- Needed: 50,000 a year, for a toy robot whose child picks play modes by pressing its top.
- Datum: y back from the wheel axle, z up from the floor, x from the middle plane. The button's centre is at x 0, y 9.7, where the body's skin is at z 80.6 and curves fore and aft.
- Cover above: a 16 mm round hole, with its outer face 3.1 mm above the skin. Under it is a room of 20.2 x 19.9 mm whose ceiling is 1.8 mm above the skin.
- Body below: a slot 5.4 mm wide at the centre.
- Switch under the slot: plunger 3.5 mm across, top at z 77, 0.25 mm travel, 1.6 N. It returns the button.
- Misuse: a palm pressing hard. It must not fall out or turn.

A finger needs a broad target, while the switch is small and lies 3.6 mm below the skin. The button is a 15.6 mm disc with a stem under 3 mm wide that reaches down through the slot to the plunger. Blue ABS, injection moulded, gives the colour directly.

The disc stands 0.35 mm above the cover, so it can be felt, and has 0.2 mm of gap all round. Below the cover it carries a nearly square flange, 1 mm thick, which keeps it in and stops it turning. The flange has 0.25 mm of play under the ceiling, so the cover never holds the switch down. The disc is hollow underneath, with a top about 1.45 mm thick, to avoid a sink mark. With a solid stem, about 2.8 mm thick where it joins, the top would still sink at its centre: the limit there is about 0.9 mm, 0.6 of the top's thickness. So the stem is a cross of two ribs, each 2.8 mm wide and 0.65 mm thick where they join the top, which makes about 0.9 mm where they cross.

The flange meets the body only 0.3 mm after the switch has bottomed. A hard palm therefore loads the thin stem and the switch first, and that is to be tested.

CAD program (build123d, mm):

```python
"""Mode button."""

import math
from functools import cache
from build123d import *

LOW_DRAFT = 0.6


def polar(r, angle, centre=(0, 0)):
    return centre[0] + r * math.cos(math.radians(angle)), centre[1] + r * math.sin(math.radians(angle))


def slope(angle):
    return math.tan(math.radians(angle))


BROW, BROW_R = (22, 41), 41.5
CHIN_R = 78
CHIN = (BROW[0] - BROW_R + CHIN_R, BROW[1])
NAPE_R, NAPE_ANGLE = 21, 106
NAPE = polar(BROW_R - NAPE_R, NAPE_ANGLE, BROW)
BACK_Y = NAPE[0] + NAPE_R
BELLY_Z, STEP_Y, STEP_Z, CORNER_R = 4, 27, 11, 4.3
COVER_H = 3.1
COVER_CEILING = 1.8
BUTTON_Y = 9.7
BUTTON_D = 15.6
BUTTON_PLAY, BUTTON_FLANGE_T = 0.25, 1  # the flange floats under the cover, and meets the shells 0.3 past the click
STEM_W, STEM_T = 2.8, 0.7  # the stem's ribs: about 0.9 where they cross, so that the top doesn't sink
KEY_BOARD_Z = 72
TACT_H = 5


def drawn(shape, plane, start, end, draft=0.0, mode=Mode.ADD):
    """Extrudes a flat shape from start to end along the plane's normal, narrowing by the draft."""
    for face in (plane.offset(start) * shape).faces():
        face = face if face.normal_at().dot(plane.z_dir) * (end - start) > 0 else -face
        extrude(face, abs(end - start), taper=draft, mode=mode)


def rect(u0, u1, v0, v1, r=0.0):
    face = Face(Wire.make_polygon([(u0, v0), (u1, v0), (u1, v1), (u0, v1)]))
    return face.fillet_2d(r, face.vertices()) if r else face


def disc(at, d):
    return Face(Wire.make_circle(d / 2, Plane((*at, 0))))


SIDE, TOP = Plane.YZ, Plane.XY  # (y, z) along +x, and (x, y) along +z
FRONT = Plane.XZ  # (x, z) along -y


@cache
def side_outline(inset=0.0, rounded=True):
    """The body's outline at the seam, moved in by inset."""
    belly, step_y, step_z, back = BELLY_Z + inset, STEP_Y - inset, STEP_Z + inset, BACK_Y - inset
    chin_end = 180 + math.degrees(math.asin((CHIN[1] - belly) / (CHIN_R - inset)))
    with BuildSketch() as outline:
        with BuildLine():
            for centre, r, a, b in ((NAPE, NAPE_R, 0, NAPE_ANGLE), (BROW, BROW_R, NAPE_ANGLE, 180), (CHIN, CHIN_R, 180, chin_end)):
                CenterArc(centre, r - inset, a, b - a)
            Polyline(polar(CHIN_R - inset, chin_end, CHIN), (step_y, belly), (step_y, step_z), (back, step_z), (back, NAPE[1]))
        make_face()
        if rounded:
            corners = outline.vertices().filter_by(lambda v: v.Y < step_z + 0.1)
            fillet([v for v in corners if v.Y < belly + 0.1 or v.X > back - 0.1], CORNER_R - inset)
    return outline.face()


@cache
def skin(inset):
    """The body without draft, less inset all round: the panels take their curve from it."""
    return Solid.extrude(SIDE.offset(-60) * side_outline(inset, False), (120, 0, 0))


def curved(shape, outer, inner, plane=FRONT, span=(-12, 30), draft=0.0, mode=Mode.ADD):
    """A plate of this shape that follows the skin, between two insets."""
    with BuildPart() as plate:
        drawn(shape, plane, *span, draft)
        add(skin(outer), mode=Mode.INTERSECT)
        add(skin(inner), mode=Mode.SUBTRACT)
    add(plate.part, mode=mode)


TOP_SPAN = (70, 90)

r, flange_top = BUTTON_D / 2, BUTTON_PLAY - COVER_CEILING
with BuildPart() as button:
    curved(disc((0, BUTTON_Y), BUTTON_D), -COVER_H - 0.35, flange_top + BUTTON_FLANGE_T, TOP, TOP_SPAN)
    curved(rect(-r - 1.9, r + 1.9, BUTTON_Y - r - 1.8, BUTTON_Y + r + 1.8, 2), flange_top, flange_top + BUTTON_FLANGE_T, TOP, TOP_SPAN)
    curved(disc((0, BUTTON_Y), BUTTON_D - 2.8), 1.1 - COVER_H, 2, TOP, TOP_SPAN, mode=Mode.SUBTRACT)
    with BuildPart():  # stem down to the switch, a cross of two ribs
        for x, y in ((STEM_W / 2, STEM_T / 2), (STEM_T / 2, STEM_W / 2)):
            drawn(rect(-x, x, BUTTON_Y - y, BUTTON_Y + y), TOP, 85, KEY_BOARD_Z + TACT_H, LOW_DRAFT)
        add(skin(0.5 - COVER_H), mode=Mode.INTERSECT)

result = button.part
```
